Outer housing and arm of a headset's left cup; 200,000 a year. Datum: centre of the cup's open side. x up, y forward, z away from the head.

- Ear cushion: oval, 101 x 85, at z 0. The baffle beneath has four 2 x 6 screws at x ±36, y ±18, heads seated at z 6.
- Slider: two 2 x 6 screws at x 73, y ±4, against z -1. The arm meets the headband at x 83, z -14.
- Arm cover: 1.6 thick, flush in the arm's inner face from x 43 to 81. One 2 x 6 screw at x 47.5, y 0, head seated at z 2.
- Light guide: oval, 69.7 x 58.3, from z 22 outward, with 4 mm pipes at x ±11, y ±9 and a central stub. Cap posts, 4.4 across, at x ±22 reach an LED board at z 17.
- Circuit board: z 6.4 to 7.4, screws at x ±13, y -32.5.
- Thumbwheel: 16 x 2.2, centre y -36.7, from z 2.1.
- At z 4.7: boom root, 8.6 barrel on a 14 wide plate, through the wall at x -26, y 37; cable neck, 6 across, at the bottom. Both arrive already wired.
- Load: 6 N at the centre; 50 N pull along the arm.

Shell and arm are one ABS moulding with 2 mm walls and 2° of draft outside, so there is no joint to loosen between cup and arm. The rim is an oval of 102 x 86, half a millimetre outside the cushion.

Boom and cable come with their leads on and can't be threaded through holes. Their openings, and the wheel's, are notches open to the rim. The parts drop in from the open side, and the mould's core forms the notches without slides.

The clamp puts 6 N x 73 mm = 0.44 N m on the slider's screws. Two ribs near the arm's end bear on the slider as well, so the screws don't take it alone.

The floor under the light guide has clearance holes for pipes, stub and cap posts. Tubes round the cap's posts carry the LED board at z 17. All other screws enter moulded bosses with 1.6 mm pilots. Beside the baffle the rim thins to 1.1 mm, which lets the baffle lie flush.

The model, in FreeCAD:

```python
"""Left shell."""

import FreeCAD as App
import Part
from FreeCAD import Vector
from math import cos, degrees, radians, sin, tan

WALL, LID, RIM, PLAY, DRAFT = 2, 1.6, 1.1, 0.2, 2  # housings, inset covers, the rim beside a cover, running play, degrees
PILOT = 1.6
BOSS_D = 4.4
SCREW_L = 6
SPRUE_D = 2.5
BAND_IN = 85.5
SHOULDER_OUT = 96.5
BAND_W = 34
SEAM = 22.5
DETENT = 54
SLIDER_IN = 85.2
TRACK_R = 120
SLIDER_T = 2.8
CLICK = 2.7
CLICKS = 10
STROKE = CLICK * CLICKS
SLIDER_TIP = STROKE + 5.5
RIB_T = 1.2
SLIDER_SCREWS = [(73, y) for y in (-4, 4)]
SLIDER_SEAT = -2.7
SLIDER_BOSS = -1
COLLAR_T = 2.3
CUP_X, CUP_Z, LEAN = 65.5, -50.5, 19
CUP_A, CUP_B, CUP_H, ARM_W, ARM_BACK_R, NECK_ANGLE, NECK_END = 51, 43, 25, 33, 78, 52, 72
FLANK = [(36.5, 25.5), (37.6, 22.8), (40, 19.2), (44.5, 14.7), (51, 10.8), (56, 9), (60.5, 8.2), (64, 8.6), (67.5, 11), (69, 14)]  # x, z
CAP_A = 35
CAP_B = 29.3
CAP_SEAT = 22
CAP_SCREWS = [(-22, 0), (22, 0)]
LED_Z = 17
BOARD_T = 1
LEDS = [(x, y) for x in (-11, 11) for y in (-9, 9)]
PIPE_D = 4
BAFFLE_SCREWS, BAFFLE_SEAT, BAFFLE_BOSS = [(x, y) for x in (-36, 36) for y in (-18, 18)], 6, 7.3
ARM_SCREW = (47.5, 0)
ARM_SEAT = 2
ARM_BOSS = 3.3
PORT_Z = 4.7
ROOT_ANGLE = 121
ROOT_D = 8.6
ROOT_PLATE = (14, 6)
ROOT_DEEP = 3.1
RELIEF_NECK = 6
WHEEL_D = 16
WHEEL_Z = 2.1
WHEEL_T = 2.2
BOARD_Z = 6.4
JUNCTION_SCREWS = [(-13, -32.5), (13, -32.5)]

TRACK = App.Placement(Vector(0, 0, 0), App.Rotation(Vector(0, 1, 0), -DETENT)) * App.Placement(
    Vector(SLIDER_IN - TRACK_R, 0, 0), App.Rotation()
)  # the centre that the slider turns about
CUP = App.Placement(
    Vector(CUP_X, 0, CUP_Z),
    App.Rotation(
        Vector(sin(radians(LEAN)), 0, cos(radians(LEAN))),
        Vector(0, -1, 0),
        Vector(cos(radians(LEAN)), 0, -sin(radians(LEAN))),
        "ZXY",
    ),
)
BAND = CUP.inverse()  # the band's frame, seen from the cup


def at_seam(r):
    """The band's frame, moved out to r at the seam."""
    return BAND * App.Placement(Vector(r * cos(radians(SEAM)), 0, r * sin(radians(SEAM))), App.Rotation())


ARM_TIP, ARM_ANGLE = at_seam(BAND_IN).Base, SEAM + LEAN
ARM_R = -ARM_TIP.z / (1 - cos(radians(ARM_ANGLE)))  # the arm's inner face is tangent to the rim and to the band
ARM_START = ARM_TIP.x - ARM_R * sin(radians(ARM_ANGLE))
COLLAR_X = ARM_TIP.x - COLLAR_T


def on_oval(angle):
    """The plane on the cup's wall: x along the wall, y off the rim, z out of the cup."""
    c, s = cos(radians(angle)), sin(radians(angle))
    return App.Placement(
        Vector(CUP_A * c, CUP_B * s, PORT_Z),
        App.Rotation(Vector(-CUP_A * s, CUP_B * c, 0), Vector(0, 0, 1), Vector(CUP_B * c, CUP_A * s, 0), "ZXY"),
    )


def spline(points, **tangents):
    curve = Part.BSplineCurve()
    curve.interpolate(Points=points, **tangents)
    return curve


def post(d, start, end, places=((0, 0),), draft=1):
    """Round bosses or holes along z: d across at start, and wider by their draft at end."""
    wide = d + 2 * (end - start) * tan(radians(draft))
    return Part.makeCompound(
        [Part.makeCone(d / 2, wide / 2, end - start, Vector(x, y, start), Vector(0, 0, 1)) for x, y in places]
    )


def slab(x0, x1, width, z0, z1, y=0):
    return Part.makeBox(x1 - x0, width, z1 - z0, Vector(x0, y - width / 2, z0))


def arc(r0, r1, width, start, end):
    """A curved bar about the band's centre."""
    section = Part.makePlane(r1 - r0, width, Vector(r0, -width / 2, 0))
    section.rotate(Vector(0, 0, 0), Vector(0, 1, 0), -start)
    return section.revolve(Vector(0, 0, 0), Vector(0, -1, 0), end - start)


def track(z0, z1, width, start=-70, end=SLIDER_TIP):
    """A curved bar along the slider's track, from z0 to z1 outside the slider's inner face."""
    bar = arc(TRACK_R + z0, TRACK_R + z1, width, degrees(start / TRACK_R), degrees(end / TRACK_R))
    return bar.transformed(TRACK.toMatrix())


def pilot(face, seat, places, d=PILOT, length=SCREW_L):
    return post(d + 0.08, face - 0.5, seat + length + 0.55, places, -0.5)


def prism(inset):
    """The drafted outline of cup and arm."""
    c, s = cos(radians(NECK_ANGLE)), sin(radians(NECK_ANGLE))
    outlines = []
    for z in (-18, CUP_H + 2):
        less = inset + z * tan(radians(DRAFT))
        a, b, y = CUP_A - less, CUP_B - less, ARM_W / 2 - less
        along = Vector(a * s, b * c, 0).normalize()
        p = [
            Vector(a * c, -b * s, z),
            Vector(NECK_END, -y, z),
            Vector(100, -y, z),
            Vector(100, y, z),
            Vector(NECK_END, y, z),
            Vector(a * c, b * s, z),
        ]
        curves = [
            Part.ArcOfEllipse(Part.Ellipse(Vector(0, 0, z), a, b), radians(NECK_ANGLE), radians(360 - NECK_ANGLE)),
            spline(p[:2], InitialTangent=along, FinalTangent=Vector(1, 0, 0)),
            Part.LineSegment(p[1], p[2]),
            Part.LineSegment(p[2], p[3]),
            Part.LineSegment(p[3], p[4]),
            spline(p[4:], InitialTangent=Vector(-1, 0, 0), FinalTangent=Vector(-along.x, along.y, 0)),
        ]
        outlines.append(Part.Wire([curve.toShape() for curve in curves]))
    return Part.makeLoft(outlines, True, True)


def inboard(depth):
    """All that lies on the head's side of the rim, and depth beyond it."""
    r = ARM_R + depth
    start = Vector(ARM_START, -80, depth)
    middle, end = [
        Vector(ARM_START + r * sin(radians(t)), -80, r * cos(radians(t)) - ARM_R) for t in (35, 70)
    ]
    sides = Part.makePolygon([end, Vector(end.x, -80, -60), Vector(-90, -80, -60), Vector(-90, -80, depth), start])
    outline = Part.Wire([Part.Arc(start, middle, end).toShape()] + sides.Edges)
    return Part.Face(outline).extrude(Vector(0, 160, 0))


def cup_body(wall, inset):
    """Cup and arm, smaller by wall on top and by inset at the sides."""
    flank = spline([Vector(x, 0, z) for x, z in FLANK])
    length = flank.length()
    curve = []
    for k in range(13):
        u = flank.parameterAtDistance(k / 12 * length, flank.FirstParameter)
        p, t = flank.value(u), flank.tangent(u)[0]
        curve.append(Vector(p.x + t.z * wall, 0, p.z - t.x * wall))
    sides = Part.makePolygon([curve[-1], Vector(curve[-1].x, 0, 30), Vector(curve[0].x, 0, 30), curve[0]])
    outline = Part.Wire([spline(curve).toShape()] + sides.Edges)
    oval = App.Matrix()
    oval.scale(1, CUP_B / CUP_A, 1)
    scoop = Part.Face(outline).revolve(Vector(0, 0, 0), Vector(0, 0, 1), 360).transformGeometry(oval)
    back = arc(40, ARM_BACK_R - wall, 100, -15, SEAM).transformed(at_seam(SHOULDER_OUT - ARM_BACK_R).toMatrix())
    return (
        slab(-60, 55, 100, -18, CAP_SEAT - wall if wall else CUP_H)
        .fuse(back)
        .common(prism(inset))
        .cut(scoop)
    )


def lid(inset, gap):
    """The layer that baffle and arm cover fill."""
    end = COLLAR_X + RIM - inset
    body = prism(inset).common(slab(-60, end, 100, -20, 30))
    corners = [
        e
        for e in body.Edges
        if all(abs(v.X - end) < 1e-4 for v in e.Vertexes) and abs(e.CenterOfMass.y) > 1
    ]
    return body.makeFillet(1, corners).common(inboard(LID)).cut(inboard(-gap))


def notch(angle, width, top, d=0, play=0, reach=2):
    """A notch in the side wall, open to the rim, with a round top d across."""
    low, high = -PORT_Z + play - 1, top - PORT_Z + play
    half = width / 2 + play + 0.3
    less = (top + 1) * tan(radians(DRAFT))
    corners = [(-half, low), (half, low), (half - less, high), (-half + less, high), (-half, low)]
    outline = Part.makePolygon([Vector(x, y, -ROOT_DEEP) for x, y in corners])
    body = Part.Face(outline).extrude(Vector(0, 0, ROOT_DEEP + reach))
    if d:
        body = body.fuse(Part.makeCylinder(d / 2 + play, ROOT_DEEP + reach, Vector(0, 0, -ROOT_DEEP)))
    return body.transformed(on_oval(angle).toMatrix())


holes = [
    notch(ROOT_ANGLE, *ROOT_PLATE, ROOT_D, 0.1),
    notch(180, RELIEF_NECK - 0.2, PORT_Z + 0.5, RELIEF_NECK),
    notch(270, WHEEL_D - 1.4, WHEEL_Z + WHEEL_T + 0.5),
]

seats = [
    (BAFFLE_SCREWS, BAFFLE_BOSS, BAFFLE_SEAT),
    ([ARM_SCREW], ARM_BOSS, ARM_SEAT),
    (SLIDER_SCREWS, SLIDER_BOSS, SLIDER_SEAT),
    (JUNCTION_SCREWS, BOARD_Z + BOARD_T, BOARD_Z),
]

room = cup_body(WALL, WALL).fuse(lid(RIM, 1))
for places, face, seat in seats:
    room = room.cut(post(BOSS_D, face, CUP_H, places))
room = room.cut(post(BOSS_D + 2.8, LED_Z, CUP_H, CAP_SCREWS))
slider = track(-10, SLIDER_T, BAND_W).transformed(BAND.toMatrix())
for x, y in SLIDER_SCREWS:
    room = room.cut(slab(ARM_TIP.x + 1, 95, RIB_T, ARM_TIP.z, 0, y).cut(slider))  # ribs bear on the slider at the seam

cup = cup_body(0, 0)
back_edges = [
    e
    for f in cup.Faces
    if isinstance(f.Surface, Part.Cylinder)
    for e in f.Edges
    if abs(e.CenterOfMass.y) > 10
]
cup = cup.makeChamfer(1.2, back_edges)  # along the arm's back
top_face = max(cup.Faces, key=lambda f: f.CenterOfMass.z)
cup = cup.makeFillet(0.8, top_face.Edges)  # the rim round the cap
cap_outline = Part.Wire([Part.Ellipse(Vector(0, 0, CAP_SEAT), CAP_A, CAP_B).toShape()])
cup = (
    cup.cut(inboard(0))
    .cut(room)
    .cut(Part.Face(cap_outline).extrude(Vector(0, 0, 4)))  # seat of the diffuser
    .cut(post(SPRUE_D + 1.5, CAP_SEAT - WALL - 1, CAP_SEAT + 1))  # clears the diffuser's sprue stub
    .cut(post(PIPE_D + 2 * PLAY, CAP_SEAT - WALL - 1, CAP_SEAT + 1, LEDS))
    .cut(post(BOSS_D + 0.2, LED_Z - 1, CAP_SEAT + 1, CAP_SCREWS))
)
for places, face, seat in seats:
    cup = cup.cut(pilot(face, seat, places))
for hole in holes:
    cup = cup.cut(hole)

result = cup.removeSplitter()
Part.show(result)
```
